Three sensor wires leave a small printed cap at a moving joint. Without support they would break at their solder pads.

Datum: the middle of the window's lower edge.
- The window in the cap is 9 mm wide and 5.4 mm high. It is open at the bottom: its lower edge is the face of the joint that the cap sits on.
- The wires are 1.2 mm in diameter, 2.54 mm apart, centred on the window, 3 mm above its lower edge.
- The wires bend each time the joint moves. That bending must not reach the solder pads, and no hard edge may touch the insulation.
- Light pulls on the wires must be held.
- Dust should stay out.
- It stays in the cap for good, which comes off as one unit with the sensor.

Each exoskeleton has four such caps: 20 a year.

What is needed is a soft wall that grips three wires. Rubber does this and has no edge that cuts insulation. At 20 a year a mould makes no sense, so it is cut flat from sheet by laser.

The outline is the window's own, 9 × 5.4 mm, so it closes the opening against dust and can be bonded to the cap at its top and both sides. Its lower edge stays free of glue, so that the cap still comes off the joint. The three holes are 1.1 mm for wires of 1.2 mm: the rubber stretches a little and holds them, so pulling and bending end here and not at the solder. At 2.54 mm pitch this leaves 1.4 mm of rubber between the holes, enough not to tear while the wires are threaded.

The sheet is 1.5 mm thick, a little more than a wire's diameter, so each wire is held along a short length and not at a thin edge.

CAD program (CadQuery, mm):

```python
"""Wire grommet. Grips the wires that bend with a joint, in the window of their cap"""

import cadquery as cq

SENSOR_Z = 5.4
WIRE_PITCH = 2.54
WIRE_Z = 3
WINDOW_W = 9
GROMMET_T = 1.5
WIRE_D = 1.2

grommet = (
    cq.Workplane("XY")
    .box(WINDOW_W, SENSOR_Z, GROMMET_T, centered=(True, False, False))
    .cut(
        cq.Workplane("XY")
        .pushPoints([(k * WIRE_PITCH, WIRE_Z) for k in (-1, 0, 1)])
        .circle((WIRE_D - 0.1) / 2)
        .extrude(GROMMET_T)
    )
)

result = grommet
```
